The housing holds the output end of a strain wave gear. Measured from its flange's front face:
- Ahead, it centres in Ø85 H8 bores 28 mm deep, and four M8 on Ø132 pull the 116 mm square flange forward. Their Ø13 heads must be reached straight from behind.
- A 55 x 72 x 8 shaft seal sits in the front end.
- An 80 mm bearing, 13 wide, starts 2 mm behind the face; its Ø97 retainer takes eight M5 on Ø88.
- At 58 mm behind, a ring carrier, sealed by an O-ring on its spigot, enters a Ø98 register 18 mm deep, with four M5 and a Ø4 dowel on Ø107.

It carries 157 N m and 3,700 N of thrust, and needs a grease vent at the side, closed by a DIN 906 taper plug M8 x 1. Make 100 a year.

From Ø150 bar this piece would start at 11 kg and end at about 1.8 kg. At 100 a year a sand casting in ductile iron, with a core for the bore, is the better start; it is then machined all over.

The bearing seat, its shoulder and the Ø98 register all open to the rear, so they are turned in one chucking and share one axis. The pilot is Ø84.91 and 30 mm long, loose enough to slide out at a repair.

The screw heads leave Ø119 free behind the flange. The barrel is Ø112 and widens to a Ø116 collar, 15 mm long, which gives the carrier's M5 threads a 9 mm wall. Between register and bearing a chamber of Ø102 takes spent grease, with a 5 mm wall round it; the M8 x 1 vent opens there. The retainer's threads are blind.

The model, in FreeCAD:

```python
"""Housing."""

import math
import FreeCAD as App
import Part
from FreeCAD import Vector

BREAK = 0.3
EDGE = 0.5
LEAD_IN = 1
ROOT_R = 0.5
RAMP_L, RAMP_ANGLE = 2, 20  # the lead-in for the ring carrier's O-ring
DRILL_POINT = 140
PITCH = {4: 0.7, 5: 0.8, 6: 1, 8: 1.25, 10: 1.5}
TAP_DRILL = {4: 3.3, 5: 4.2, 6: 5, 8: 6.8, 10: 8.5}
CLEARANCE = {4: 4.5, 5: 5.5, 6: 6.6, 8: 9}
DRILL_PAST = 2.5  # pitches of drilled hole under a blind thread
DOWEL_D = 4
DOWEL_L = 8
DOWEL_ROOM = 0.5
REAM_STOCK = 0.2
REAM_SHORT = 0.7
PLUG_M = 8
PLUG_ANGLE = -15
VENT_Z = -35
SQUARE, CORNER_D, FLANGE_T = 116, 150, 10
CORNER_M = 8
CORNER_SCREWS = 4
CORNER_PCD = 132
CORNER_ANGLE = 45
PILOT_D, PILOT_L, PILOT_PLAY = 85, 30, 0.09  # H8/e7 in adapter and bracket
BARREL_D, BARREL_R = 112, 1
COLLAR_D, COLLAR_L = 116, 15
HOUSING_L = 58
REGISTER_D, REGISTER_L, CHAMBER_D = 98, 18, 102  # H6/js6, a tap fit; the chamber beyond the register takes spent grease
SEAL_D, SEAL_W, SEAL_SUNK = 72, 8, 0.5  # DIN 3760 lip seal 55 x 72 x 8
SEAL_LAND_D, SEAL_LAND_W = 68, 3.5
CROSS_D = 80
CROSS_SUNK, CROSS_SEAT_L = 2, 15
CROSS_SHOULDER_OUT = 72
RETAINER_M, RETAINER_SCREWS, RETAINER_PCD, RETAINER_ANGLE, RETAINER_THREAD = 5, 8, 88, 22.5, 9.5
CARRIER_M, CARRIER_SCREWS, CARRIER_PCD, CARRIER_ANGLE = 5, 4, 107, 45
CARRIER_THREAD = 9.5
CARRIER_DOWEL_ANGLE = 270

ORIGIN = Vector(0, 0, 0)
AXIS = Vector(0, 0, 1)


def C(size):
    """A chamfered corner of a turned outline."""
    return "chamfer", size


def R(size):
    """A rounded corner of a turned outline."""
    return "radius", size


def section(corners):
    """Half of a turned piece's section, from its corners: (diameter, z), with C() or R() where the corner is broken.

    Broken corners are square ones.
    """
    points = [Vector(d / 2, 0, z) for d, z, *_ in corners]
    starts, ends, breaks = [], [], []
    for i, (corner, point) in enumerate(zip(corners, points)):
        if len(corner) == 2:
            starts.append(point)
            ends.append(point)
            breaks.append(None)
            continue
        kind, size = corner[2]
        back = (points[i - 1] - point).normalize()
        ahead = (points[(i + 1) % len(points)] - point).normalize()
        start, end = point + back * size, point + ahead * size
        if kind == "chamfer":
            edge = Part.LineSegment(start, end).toShape()
        else:
            middle = point + (back + ahead) * (size * (1 - math.sqrt(0.5)))
            edge = Part.Arc(start, middle, end).toShape()
        starts.append(start)
        ends.append(end)
        breaks.append(edge)
    edges = []
    for i in range(len(points)):
        edges.append(Part.LineSegment(ends[i - 1], starts[i]).toShape())
        if breaks[i]:
            edges.append(breaks[i])
    return Part.Face(Part.Wire(edges))


def turned(corners):
    return section(corners).revolve(ORIGIN, AXIS, 360)


def ring(bore, d, z0, z1):
    """The corners of a plain ring."""
    return [(bore, z0), (d, z0), (d, z1), (bore, z1)]


def ramp(d, z, way, length=RAMP_L, side=-1):
    """The corners of a lead-in, from the face at z along way: in a bore (-1) or on a shaft (1)."""
    return [(d - 2 * side * length * math.tan(math.radians(RAMP_ANGLE)), z), (d, z + way * length)]


def point_length(d, point=DRILL_POINT):
    return d / 2 / math.tan(math.radians(point / 2))


def drilled_depth(m, thread):
    return thread + DRILL_PAST * PITCH[m]


def drilled(d, depth, mouth):
    """The room of a blind hole from z = 0 down, with the drill's point; mouth: the corners of its wider part."""
    return turned([(0, 0), *mouth, (d, -depth), (0, -depth - point_length(d))])


def tapped(m, thread):
    return drilled(TAP_DRILL[m], drilled_depth(m, thread), [(m, 0), (m, -thread), (TAP_DRILL[m], -thread)])


def reamed(depth, d=DOWEL_D):
    return drilled(d - REAM_STOCK, depth + REAM_SHORT, [(d, 0), (d, -depth), (d - REAM_STOCK, -depth)])


def circle_of(pcd, count, start=0):
    """The places of a hole circle."""
    return [polar(pcd / 2, start + 360 * k / count) for k in range(count)]


def polar(r, angle):
    return r * math.cos(math.radians(angle)), r * math.sin(math.radians(angle))


def holes_at(z, places, hole):
    """The hole at each of the places, sunk from a face at z that looks toward the input."""
    upward = hole.rotated(ORIGIN, Vector(1, 0, 0), 180)
    return [upward.translated(Vector(x, y, z)) for x, y in places]


CORNER_HOLES = circle_of(CORNER_PCD, CORNER_SCREWS, CORNER_ANGLE)


def flat_cut(z0, z1):
    """What the mill takes off one side of a square flange, seen along that side."""
    side, far = SQUARE / 2, CORNER_D / 2 + 1
    low = [(side - EDGE, z0), (side, z0 + EDGE)]
    high = [(side, z1 - EDGE), (side - EDGE, z1)]
    corners = [*low, *high, (far, z1), (far, z0), low[0]]
    return Part.Face(Part.makePolygon([Vector(x, -SQUARE / 2, z) for x, z in corners]))


CONE_L = (COLLAR_D - BARREL_D) / 2
SEAL_SEAT_Z = PILOT_L - SEAL_SUNK - SEAL_W
CROSS_MOUTH_Z = -CROSS_SUNK - CROSS_SEAT_L
HOUSING_NOSE = [(PILOT_D - PILOT_PLAY, PILOT_L, C(LEAD_IN)), (PILOT_D - PILOT_PLAY, 0, R(ROOT_R)), (CORNER_D, 0, C(EDGE))]
HOUSING_BARREL = [(COLLAR_D, -HOUSING_L, C(BREAK)), (COLLAR_D, COLLAR_L - HOUSING_L), (BARREL_D, COLLAR_L + CONE_L - HOUSING_L),
                  (BARREL_D, -FLANGE_T, R(BARREL_R)), (CORNER_D, -FLANGE_T, C(EDGE))]
CHAMBER = (REGISTER_L - HOUSING_L, CROSS_MOUTH_Z - 2 * ROOT_R)
HOUSING_BORE = [*ramp(REGISTER_D, -HOUSING_L, 1), (REGISTER_D, CROSS_MOUTH_Z, R(ROOT_R)), (CROSS_D, CROSS_MOUTH_Z, C(EDGE)),
                (CROSS_D, -CROSS_SUNK, R(ROOT_R)), (CROSS_SHOULDER_OUT, -CROSS_SUNK, C(BREAK)),
                (CROSS_SHOULDER_OUT, SEAL_SEAT_Z - SEAL_LAND_W, R(ROOT_R)), (SEAL_LAND_D, SEAL_SEAT_Z - SEAL_LAND_W, C(BREAK))]
HOUSING_SEAL_BORE = [(SEAL_D, PILOT_L, C(EDGE)), (SEAL_D, SEAL_SEAT_Z, R(ROOT_R)), (SEAL_LAND_D, SEAL_SEAT_Z, C(BREAK))]
RETAINER_HOLES = circle_of(RETAINER_PCD, RETAINER_SCREWS, RETAINER_ANGLE)
CARRIER_HOLES = circle_of(CARRIER_PCD, CARRIER_SCREWS, CARRIER_ANGLE)
CARRIER_DOWEL = polar(CARRIER_PCD / 2, CARRIER_DOWEL_ANGLE)
CARRIER_DOWEL_DEPTH = DOWEL_L / 2 + DOWEL_ROOM

housing = turned(HOUSING_NOSE + HOUSING_BARREL[::-1] + HOUSING_BORE + HOUSING_SEAL_BORE[::-1])
housing = housing.cut(turned(ring(REGISTER_D - 1, CHAMBER_D, *CHAMBER)))

flat = flat_cut(-FLANGE_T, 0).extrude(Vector(0, SQUARE, 0))
for k in range(4):
    housing = housing.cut(flat.rotated(ORIGIN, AXIS, 90 * k))

holes = [Part.makeCylinder(CLEARANCE[CORNER_M] / 2, FLANGE_T, Vector(x, y, -FLANGE_T)) for x, y in CORNER_HOLES]
holes += holes_at(CROSS_MOUTH_Z, RETAINER_HOLES, tapped(RETAINER_M, RETAINER_THREAD))
holes += holes_at(-HOUSING_L, CARRIER_HOLES, tapped(CARRIER_M, CARRIER_THREAD))
holes += holes_at(-HOUSING_L, [CARRIER_DOWEL], reamed(CARRIER_DOWEL_DEPTH))
holes.append(Part.makeCylinder(PLUG_M / 2, (BARREL_D - REGISTER_D) / 2 + 1,
                               Vector(*polar(BARREL_D / 2, PLUG_ANGLE), VENT_Z), Vector(*polar(-1, PLUG_ANGLE), 0)))
for hole in holes:
    housing = housing.cut(hole)

result = housing.removeSplitter()
Part.show(result)
```
